- Output shaft of a 200 W servo motor, up to 6,000 rpm.
- Datum: the mounting face; stations run rearward.
- Customer's end: 14 h6, tip at −30, key 5 × 5 × 20, M4 thread; a seal lip runs near −1.
- Front bearing: bore 15, 4.3 to 13.3, fitted from the front.
- From the rear, in this order: laminated core, bore 16, 16.8 to 39.6; brake hub, bore 13, 49.3 to 56.3, with key 3 × 3 × 6; brake magnet, bore 13, 60.5 to 82.9, not touching; rear bearing, bore 10, 83.5 to 91.5.
- Encoder hub: bore 8, M3 screw from the rear; it clamps the rear bearing's inner ring and leaves room for a shaft end up to 96.8.
- Loads: 245 N across at −25, 74 N along, 2.24 Nm.
- 50,000 a year.

Everything on this shaft but its keys is pushed on from one end or the other, so the diameters fall both ways from one collar, 18.5 mm across, which stops the front bearing and the core. Forward come 15 and 14 mm; rearward 16, 15, 13, 12, 10 and 8.

It is turned from C45, with the keyways milled and the seats ground between centres, so that they run true to each other. The core's seat is knurled and ground to 16.09 mm over the crests, which bite into the laminations.

The seal's track needs a harder skin than the rest. At 6,000 rpm the lip rubs on the 14 mm at 4.4 m/s, which calls for about 55 HRC; untreated C45 has about 20, so the lip would wear a groove and leak. The shaft is therefore induction hardened to 55 HRC from −4 to 2, and plunge ground there afterwards, which leaves no spiral marks to pump oil past the lip.

The side load bends the shaft most at its keyways: 3.97 Nm on an effective 11.2 mm at the brake hub is 29 MPa, and 3.68 Nm on 11 mm at the output key is 28 MPa. C45 carries that easily.

The 12 mm neck clears the brake magnet by 0.5 mm all round. The end stops at 96.5, so the encoder hub meets the bearing before it meets the shaft.

The model, in FreeCAD:

```python
"""Shaft."""

import math

import FreeCAD as App
import Part
from FreeCAD import Vector

PITCH = {2: 0.4, 2.5: 0.45, 3: 0.5, 4: 0.7}
TAP_DRILL = {2: 1.6, 2.5: 2.05, 3: 2.5, 4: 3.3}
DRILL_POINT = 140
FRONT_BEARING, FRONT_BEARING_AT = (15, 32, 9), 4.3
REAR_BEARING, REAR_BEARING_AT = (10, 26, 8), 83.5
FRONT_BEARING_END = FRONT_BEARING_AT + FRONT_BEARING[2]
REAR_BEARING_END = REAR_BEARING_AT + REAR_BEARING[2]
STACK_AT = 16.8
CORE_BORE = 16
SHAFT_D, SHAFT_OUT = 14, 30
KEY_W = 5
KEY_L = 20
KEYWAY_DEPTH = 3
KEYWAY_W = KEY_W - 0.04  # P9, at its tight end
TIP_THREAD = 15
SHAFT_STEP_AT, CORE_SEAT_END, HUB_SEAT_END = 3.5, 40.5, 57
COLLAR_D, NECK_D, HUB_BORE, BRAKE_NECK_D, STUB_D = 18.5, 15, 13, 12, 8
SHAFT_END, STUB_THREAD = 96.5, 7.5
K5, PRESS, SLIP = 0.01, 0.02, 0.02  # fits, on the shaft's diameter
KNURL = 0.09  # the core's seat, ground over the knurl's crests
HUB_KEY, HUB_KEYWAY = (3, 6), (1.8, 1.4)  # DIN 6885 A: width, length; depth in shaft and hub
HUB_L = 7
HUB_AT = 49.3
HUB_KEY_AT = HUB_AT + HUB_L / 2


def slope(length, angle):
    return length * math.tan(math.radians(angle))


def point_length(d, point=DRILL_POINT):
    return slope(d / 2, 90 - point / 2)


def drill_depth(m, depth):
    """Depth of the tap drill's full diameter under a thread."""
    return depth + 1.75 * PITCH[m]


def drilled_hole(d, depth, at, direction):
    hole = Part.makeCylinder(d / 2, depth, at, direction)
    point = Part.makeCone(d / 2, 0, point_length(d), at + direction * depth, direction)
    return hole.fuse(point)


def tapped_hole(m, depth, centre, at, direction):
    """A tapped hole with a 60 degree centre of the given diameter at its mouth."""
    drilled = drilled_hole(TAP_DRILL[m], drill_depth(m, depth), at, direction)
    thread = Part.makeCylinder(m / 2, depth, at, direction)
    countersink = Part.makeCone(centre / 2, 0, point_length(centre, 60), at, direction)
    return drilled.multiFuse([thread, countersink]).removeSplitter()


def key_slot(length, width, height, y, z):
    """A round-ended slot along z, centred on z, from y outwards."""
    r = width / 2
    low, high = z - length / 2 + r, z + length / 2 - r
    a, b = Vector(-r, y, low), Vector(-r, y, high)
    c, d = Vector(r, y, high), Vector(r, y, low)
    wire = Part.Wire([
        Part.LineSegment(a, b).toShape(),
        Part.Arc(b, Vector(0, y, high + r), c).toShape(),
        Part.LineSegment(c, d).toShape(),
        Part.Arc(d, Vector(0, y, low - r), a).toShape(),
    ])
    return Part.Face(wire).extrude(Vector(0, height, 0))


# The seal's track, from -4 to 2, is induction hardened to 55 HRC, then plunge ground
SHAFT_STEPS = [(SHAFT_D, -SHAFT_OUT, SHAFT_STEP_AT), (FRONT_BEARING[0] + K5, SHAFT_STEP_AT, FRONT_BEARING_END),
               (COLLAR_D, FRONT_BEARING_END, STACK_AT), (CORE_BORE + KNURL, STACK_AT, CORE_SEAT_END), (NECK_D, CORE_SEAT_END, HUB_AT),
               (HUB_BORE + PRESS, HUB_AT, HUB_SEAT_END), (BRAKE_NECK_D, HUB_SEAT_END, REAR_BEARING_AT),
               (REAR_BEARING[0] + K5, REAR_BEARING_AT, REAR_BEARING_END - 0.3), (STUB_D - SLIP, REAR_BEARING_END - 0.3, SHAFT_END)]
TIP_CHAMFER, STEP_CHAMFER = 0.5, 0.2
TIP_CENTRE, STUB_CENTRE = 5, 3.6

steps = [Part.makeCylinder(d / 2, end - start, Vector(0, 0, start)) for d, start, end in SHAFT_STEPS]
shaft = steps[0].multiFuse(steps[1:]).removeSplitter()
for d, start, end in SHAFT_STEPS:
    z = start if start < STACK_AT else end
    edge = [e for e in shaft.Edges if isinstance(e.Curve, Part.Circle)
            and abs(e.Curve.Radius - d / 2) + abs(e.Curve.Center.z - z) < 0.001]
    shaft = shaft.makeChamfer(TIP_CHAMFER if z in (-SHAFT_OUT, SHAFT_END) else STEP_CHAMFER, edge)

shaft = shaft.cut(key_slot(2 * KEY_L, KEYWAY_W, KEY_W, SHAFT_D / 2 - KEYWAY_DEPTH, -SHAFT_OUT))
shaft = shaft.cut(key_slot(HUB_KEY[1], HUB_KEY[0], HUB_KEY[0], HUB_BORE / 2 - HUB_KEYWAY[0], HUB_KEY_AT))
shaft = shaft.cut(tapped_hole(4, TIP_THREAD, TIP_CENTRE, Vector(0, 0, -SHAFT_OUT), Vector(0, 0, 1)))
shaft = shaft.cut(tapped_hole(3, STUB_THREAD, STUB_CENTRE, Vector(0, 0, SHAFT_END), Vector(0, 0, -1)))

result = shaft.removeSplitter()
Part.show(result)
```
